This cover closes a computer on a rover's platform, ten a year, and a power bank leans on it. The board is 85 × 56 mm, with its top 4.8 mm above the platform and holes on 58 × 49 mm, 3.5 mm in from the datum corner. M2.5 × 20 screws go down through them into the platform. The tray below has a 91 × 62 mm outline and is 3.4 mm high. The bank's underside is 19.8 mm above the platform at the long edge y = 0 and rises by 12.5° toward the far one. It pulls off by hand from a 50 × 20 mm pad, 2.4 mm thick, and rests with about 2 N. Power, video and sound plugs enter at y = 0, at x = 10.6, 32 and 53.5. USB and network sockets fill the end at x = 85; the network socket is 13.5 mm high and starts at y = 2.25. A memory card needs finger room at x = 0. A 3.4 mm lead must be held along the far side.

The roof takes the bank's slope, so the bank lies on it flat without a wedge. It is 1.6 mm thick and clears the network socket by 0.4 mm. The pad lies in a well 2.4 mm deep, flush with the roof.

Posts stand on the board above its four holes, and the walls stop 0.4 mm above the tray. The screws therefore clamp through the posts, not the walls. Their heads sit 15 mm above the platform in 5 mm bores, which leaves 5 mm of screw for the thread below.

The walls are 2 mm thick, with a window for each plug, an open end for the USB and network sockets and a 32 mm finger notch at the card. Eight slots let heat out. Two clips with a 4 mm bore and a 2.8 mm neck snap over the lead.

It is printed in PETG on its roof, with a support only in the pad's well.

CAD program (build123d, mm):

```python
"""Case lid. Its roof has the slope of the power bank, and is z = 0 of the piece, with y up the slope.

The piece's origin lies at x = 6, y = -93 from the board's datum corner, 0.8 mm below the platform's top.
"""

from math import cos, radians, sin
from build123d import *

M25_CLEAR = 3
PROFILE = 20
CLEARANCE = 24
RAIL_UNDER = CLEARANCE + PROFILE
DECK_T = 6
DECK_UNDER = RAIL_UNDER + PROFILE
DECK_TOP = DECK_UNDER + DECK_T
PI_AT, PI_L, PI_W, PI_T, PI_MARGIN, PI_PITCH = (-6, 20), 85, 56, 1.4, 3.5, (58, 49)
PI_HOLES = [(PI_MARGIN + i * PI_PITCH[0], PI_MARGIN + j * PI_PITCH[1]) for i in (0, 1) for j in (0, 1)]
PI_POWER_X, PI_HDMI_X, PI_AUDIO_X = 10.6, 32, 53.5
CASE_WALL, CASE_GAP, CASE_SKIN, TRAY_H, POST_D, CASE_SEAT = 2, 1, 1.6, 3.4, 6, 15
CASE_JOINT = 0.4  # between the walls of tray and lid, so that the screws clamp through the posts
POWER_WINDOW = 12
CARD_WINDOW = 32
CARD_WINDOW_H = 15
CLIP_X, CLIP_W, CLIP_Z, CLIP_BORE, CLIP_NECK, CLIP_FINGER = (7, 72), 6, 18, 4, 2.8, 3  # hold the lead along the far side, clear of the rover's wheel there
CLIP_Y = PI_W + CASE_GAP + CASE_WALL + CLIP_BORE / 2 + 0.5
VENTS, VENT_W, VENT_H, VENT_PITCH = 8, 2.5, 12, 5.5
PAD_AT, PAD_L, PAD_W, PAD_T = (28, 124), 50, 20, 1.2  # each half of the hook-and-loop pad in the lid's roof, placed along the slope
SLOPE, SLOPE_Y = 12.5, -73
LOWER_EDGE = 4
SLOPE_Z = DECK_TOP - LOWER_EDGE * (sin(radians(SLOPE)) + cos(radians(SLOPE)) - 1)
CORNER, BOTTOM = (Align.MIN, Align.MIN, Align.MIN), (Align.CENTER, Align.CENTER, Align.MIN)
STACK = Pos(0, SLOPE_Y, SLOPE_Z) * Rot(SLOPE, 0, 0)
CASE = Pos(*PI_AT, DECK_TOP)


def slab(x, y, z, mode=Mode.ADD):
    """Adds or cuts a box between two values on each axis."""
    with Locations((min(x), min(y), min(z))):
        Box(abs(x[1] - x[0]), abs(y[1] - y[0]), abs(z[1] - z[0]), align=CORNER, mode=mode)


def rod(d, span, places=((0, 0),), plane=Plane.XY, mode=Mode.ADD):
    """Adds or cuts cylinders that stand square to a plane, between two heights over it."""
    with Locations(*[plane.location * Pos(u, v, min(span)) for u, v in places]):
        Cylinder(d / 2, abs(span[1] - span[0]), align=BOTTOM, mode=mode)


def hole(d, span, places=((0, 0),), plane=Plane.XY):
    rod(d, span, places, plane, Mode.SUBTRACT)


def case_outline(margin):
    with BuildSketch() as outline:
        with Locations((PI_L / 2, PI_W / 2)):
            RectangleRounded(PI_L + 2 * margin, PI_W + 2 * margin, 3 + margin)
    return outline.sketch


roof = Plane(CASE.inverse() * STACK)
tall, edge = 40, CASE_GAP + CASE_WALL
with BuildPart() as room:
    extrude(case_outline(CASE_GAP), tall)
    slab((PI_L - 6, PI_L + edge), (0, PI_W), (0, tall))  # open toward the USB and network sockets
    split(bisect_by=roof.offset(-CASE_SKIN), keep=Keep.BOTTOM)
with BuildPart() as upright:
    extrude(Plane.XY.offset(TRAY_H + CASE_JOINT) * case_outline(edge), tall)
    add(room.part, mode=Mode.SUBTRACT)
    rod(POST_D, (TRAY_H + PI_T, tall), PI_HOLES)
    rod(POST_D + 1.8, (CASE_SEAT - 1.4, tall), PI_HOLES)
    for x in CLIP_X:
        across = (x - CLIP_W / 2, x + CLIP_W / 2)
        slab(across, (PI_W + edge, CLIP_Y + CLIP_BORE / 2 + CLIP_FINGER), (CLIP_Z - CLIP_BORE, tall))
        hole(CLIP_BORE, across, [(CLIP_Y, CLIP_Z)], Plane.YZ)
        slab(across, (CLIP_Y - CLIP_NECK / 2, CLIP_Y + CLIP_NECK / 2), (0, CLIP_Z), Mode.SUBTRACT)
    split(bisect_by=roof, keep=Keep.BOTTOM)
    hole(M25_CLEAR, (0, tall), PI_HOLES)
    hole(5, (CASE_SEAT, tall), PI_HOLES)
    for x, w, h in ((PI_POWER_X, POWER_WINDOW, 6.5), (PI_HDMI_X, 17, 9), (PI_AUDIO_X, 8, 8.5)):
        slab((x - w / 2, x + w / 2), (-edge, 0), (TRAY_H, TRAY_H + h), Mode.SUBTRACT)
    slab((-edge, 0), ((PI_W - CARD_WINDOW) / 2, (PI_W + CARD_WINDOW) / 2), (TRAY_H, TRAY_H + CARD_WINDOW_H), Mode.SUBTRACT)
    with Locations((PI_MARGIN + PI_PITCH[0] / 2, PI_W + edge, CASE_SEAT + 4)), GridLocations(VENT_PITCH, 1, VENTS, 1):
        Box(VENT_W, 2 * edge, VENT_H, mode=Mode.SUBTRACT)
with BuildPart() as lid:
    add(roof.to_local_coords(upright.part))
    # a well in which the closed pad lies flush
    with Locations((*PAD_AT, 0)):
        for margin, depth, mode in ((CASE_WALL, 2 * PAD_T + CASE_SKIN, Mode.ADD), (0.5, 2 * PAD_T, Mode.SUBTRACT)):
            Box(PAD_L + 2 * margin, PAD_W + 2 * margin, depth, align=(Align.CENTER, Align.CENTER, Align.MAX), mode=mode)

result = lid.part
```
